Toothed belts in a robot's wrist drive tend to wander sideways off their small pulleys, and this part keeps them on, one at each end of the teeth. It goes on a round aluminium seat of 14.055 mm next to the teeth, only 1 mm long at its shortest, 0.2 mm of it chamfer, and must stay there without screws at up to 3,300 rpm. The same part serves a solid pulley and one with an 8 mm bore, on which the backs of the belts run at diameters of 24.6 and 19.0 mm; the nearest fixed part is 15.5 mm from the axis. The robot runs in dry halls, and 6,000 pieces are needed a year.

The larger belt sets the outside. At 26 mm the flange stands 0.7 mm above its back and keeps 2.5 mm from the nearest fixed part. That is more than enough for the smaller belt.

It is a plain ring, 1 mm thick to suit the shortest seat, parted off 6061-T6 tube. Its 14 mm bore is 0.055 mm smaller than the seat. On the solid pulley that presses ring and seat together at about 69,000 × 0.055 / 14 × (1 − 14²/26²) / 2 = 96 MPa, and with 175 MPa of hoop stress the ring's bore reaches about 240 MPa in all, below the alloy's yield of about 276. With a friction of 0.15 the grip is 96 × π × 14 × 1 × 0.15 = 630 N, and about 380 N on the bored pulley, where the chamfer leaves 0.8 mm of the shortest seat to bear on, so it needs neither glue nor screws.

The pieces are tumbled to take off the burr that could cut the belt, and stay bare. The halls are dry, and an anodic film 0.01 mm thick, half of which grows outward, would narrow the bore by 0.01 mm: with a press of 0.065 mm the stress would reach about 280 MPa, above the yield.

The model, in CadQuery:

```python
"""Small pulley flange."""

import cadquery as cq

FLANGE = 1
SMALL_FLANGE = (26, 14)

flange = (
    cq.Workplane("XY")
    .circle(SMALL_FLANGE[0] / 2)
    .circle(SMALL_FLANGE[1] / 2)
    .extrude(FLANGE)
)

result = flange
```
